This cover closes the underside of a delivery robot's body below its lower door, and forms the ceiling of the slot that a lidar looks through. Datum: floor under the drive axle, z up, front toward -y.

- It hangs from a deck whose underside is at z = 265. M4 screws come from above through holes at x ±125, y -72 and 45.
- Keep everything below z = 250 free for the lidar's view. The wall behind the lidar and the rear corners of the base cover reach up to z = 251.
- A sensor bar lies above it, with its underside at z = 260. Its depth camera and two drop sensors look forward over this cover's front edge, 15 and 20 degrees down: keep their view free.
- The door's lower edge is at z = 289 and its sides at x ±203. The door moves straight out to the front.
- Fill the space beside the door up to the side covers' edges.
- At x ±240 the side covers' edges run from (y, z) = (-109, 420) round corners at (-95, 370), radius 50, and (82, 272), radius 30, toward (116, 170). For each mm inward, as far as x ±219, they lie 0.55 mm further forward and 0.35 mm lower. Leave a 1 mm seam.
- Indoor use, knocks from luggage, 1,500 a year.

The piece has to be a thin ceiling and a visible, curved front at once, so it is one ABS moulding with 3 mm walls. At 1,500 a year a tool is justified.

Its underside starts at z = 252, just above the lidar's field and 1 mm above the wall and the base cover under it. The floor's upper face lies near 255, which leaves about 5 mm under the sensor bar.

The front sill climbs from about z = 268 to 286 and so stays at least 3 mm below the door. It is lowest in front, where the sensors look out over it. Beside the door the side walls run up into pointed wings that end near z = 411, where their front edges meet the side covers' seam. Their front edges lean 3 degrees, because the mould's halves shut on each other there and the tool opens vertically.

Four bosses rise from the floor to the deck at z = 265. They are 9.2 mm across and take M4 heat-set inserts, so no screw shows from outside. Their cores run on into the wall to thin it against sink marks.

The part in FreeCAD (millimetres):

```python
"""Chin."""

import math
import FreeCAD as App
import Part
from FreeCAD import Vector

WALL = 3  # all large mouldings
SEAM = 1  # between neighbouring covers
SHUT_OFF = 3  # the least lean of an edge along which a mould's halves shut on each other
SHUT_SLOPE = math.tan(math.radians(SHUT_OFF))
FAR = 320  # beyond the skin, in plan
HEM_Z = 28  # lower edge of the covers
CHIN_ROWS = [(252, -140, 203), (253, -163, 223), (262, -170, 228), (290, -173, 232), (350, -178, 236), (430, -184, 241)]
LOW_SEAM = [(-FAR, 420), (-109, 420), (-95, 370), (82, 272), (116, 170), (146, 0)]
LOW_SEAM_R = {2: 50, 3: 30, 4: 300}
LOW_SEAM_X, FACET = 240, (0.55, 0.35)  # the side shell turns in along that seam: forward and down for each mm inward
SIDE_RIM_X = 219
WING_Y, WING_Z, WING_H = -125, 286, 134  # where the front edges of the chin's pointed wings start, and how far up they are drawn; they lean for the mould, and the side shells' seam ends them lower
SILL = [(-FAR, 263), (-172, 268), (-138, 279), (WING_Y, WING_Z), (WING_Y + WING_H * SHUT_SLOPE, WING_Z + WING_H)]
SHEET = 2
DECK_ZS = (267, 597)
CHIN_BOSSES = [(x, y) for x in (-125, 125) for y in (-72, 45)]
BOSS_D = 9.2
BOSS_DRAFT = 0.6
INSERT_D = 5.6


def figure(points, radii, inset):
    """The outline of a side view (y, z) with straight sides, set in by inset; corners run clockwise; radii: {corner's index: radius}."""
    points = [Vector(0, y, z) for y, z in points]
    corners = []
    for i, p in enumerate(points):
        a = (p - points[i - 1]).normalize()
        b = (points[(i + 1) % len(points)] - p).normalize()
        half_turn = a.getAngle(b) / 2
        bend = (b - a).normalize()
        side = 1 if a.cross(b).x < 0 else -1  # -1 at a hollow corner
        p = p + bend * (side * inset / math.cos(half_turn))
        if i in radii:
            r = radii[i] - side * inset
            reach = r * math.tan(half_turn)
            corners.append((p - a * reach, p + bend * (r / math.cos(half_turn) - r), p + b * reach))
        else:
            corners.append((p, None, p))
    edges = []
    for (start, middle, end), following in zip(corners, corners[1:] + corners[:1]):
        if middle is not None:
            edges.append(Part.Arc(start, middle, end).toShape())
        edges.append(Part.LineSegment(end, following[0]).toShape())
    return Part.Wire(edges)


def rod(at, d, length, taper):
    """A round rod down from a point; it widens by taper (degrees)."""
    return Part.makeCone(d / 2, d / 2 + length * math.tan(math.radians(taper)), length, at, Vector(0, 0, -1))


def faired(points, steps, slope=False):
    """Points (or slopes) along the fair curve that these control points span, from the first to the last."""
    p = [points[0] * 2 - points[1], *points, points[-1] * 2 - points[-2]]
    out = []
    for k in range((len(points) - 1) * steps + 1):
        i = min(k // steps, len(points) - 2)
        t, u = k / steps - i, 1 - (k / steps - i)
        if slope:
            w = (-3 * u * u, 9 * t * t - 12 * t, 12 * u - 9 * u * u, 3 * t * t)
        else:
            w = (u**3, 3 * t**3 - 6 * t * t + 4, 3 * u**3 - 6 * u * u + 4, t**3)
        out.append(sum((p[i + j] * (w[j] / 6) for j in range(4)), Vector()))
    return out


def both_sides(half):
    """A half section that starts on the middle plane, with its mirror image."""
    return [Vector(-x, y, z) for x, y, z in half[:0:-1]] + [Vector(*p) for p in half]


def bow(points):
    """A spline through the points, closed by a straight line."""
    spline = Part.BSplineCurve()
    spline.interpolate(Points=points, Parameters=[float(i) for i in range(len(points))])
    return Part.Wire([spline.toShape(), Part.LineSegment(points[-1], points[0]).toShape()])


def sculpted(halves, inset=0):
    """A solid lofted upwards through U-shaped sections, its surface set in by inset."""
    net = [both_sides(half) for half in halves]
    columns = list(zip(*(faired(row, 2) for row in net)))
    slopes = list(zip(*(faired(row, 2, True) for row in net)))
    rows = zip(*(faired(c, 2) for c in columns))
    ways_across = zip(*(faired(c, 2) for c in slopes))
    ways_along = zip(*(faired(c, 2, True) for c in columns))
    sections = []
    for row, us, vs in zip(rows, ways_across, ways_along):
        normals = [u.cross(v).normalize() for u, v in zip(us, vs)]
        lift = sum(n.z for n in normals) / len(normals)
        points = []
        for point, n in zip(row, normals):
            flat = Vector(n.x, n.y, 0)
            points.append(point - (Vector(0, 0, lift) + flat * ((1 - lift * n.z) / flat.dot(flat))) * inset)
        sections.append(bow(points))
    return Part.makeLoft(sections, True, False, False, 8)


def chin_skin(inset=0):
    halves = []
    for z, front, w in CHIN_ROWS:
        plan = [(0, front), (0.3 * w, front + 1), (0.6 * w, front + 12), (0.82 * w, front + 33), (w - 15, front + 55), (w - 8, front + 105), (w + 1, 0), (w + 7, 60), (w + 11, 130)]
        halves.append([(x, y, z) for x, y in plan])
    return sculpted(halves, inset)


def below_seam(x):
    """The side view of all that lies before and below the side shell's lower edge, at that x."""
    inward = LOW_SEAM_X - abs(x)
    outline = figure([*LOW_SEAM, (-FAR, -HEM_Z)], LOW_SEAM_R, SEAM)
    return outline.translated(Vector(x, -FACET[0] * inward, -FACET[1] * inward))


def low_zone():
    """The room of chin and base cover, between the side shells' facets."""
    return Part.makeLoft([below_seam(x) for x in (-260, -SIDE_RIM_X, SIDE_RIM_X, 260)], True, True)


def chin_zone():
    side = [(-FAR, 230), *SILL, (150, SILL[-1][1]), (150, 230), (-FAR, 230)]
    outline = Part.makePolygon([Vector(-FAR, y, z) for y, z in side])
    return Part.Face(outline).extrude(Vector(2 * FAR, 0, 0)).common(low_zone())


CHIN_FEET = [Vector(x, y, DECK_ZS[0] - SHEET) for x, y in CHIN_BOSSES]

chin = chin_skin().common(chin_zone()).cut(chin_skin(WALL))

# Bosses for M4 inserts, from their feet down into the wall. The core thins the wall under them, against sink marks.
depth = DECK_ZS[0] - SHEET - CHIN_ROWS[0][0]
posts = [rod(foot, BOSS_D, depth - WALL / 2, BOSS_DRAFT) for foot in CHIN_FEET]
cores = [rod(foot, INSERT_D, depth - 0.7 * WALL, -BOSS_DRAFT) for foot in CHIN_FEET]
chin = chin.multiFuse(posts).removeSplitter()
chin = chin.cut(cores)

result = chin
Part.show(result)
```
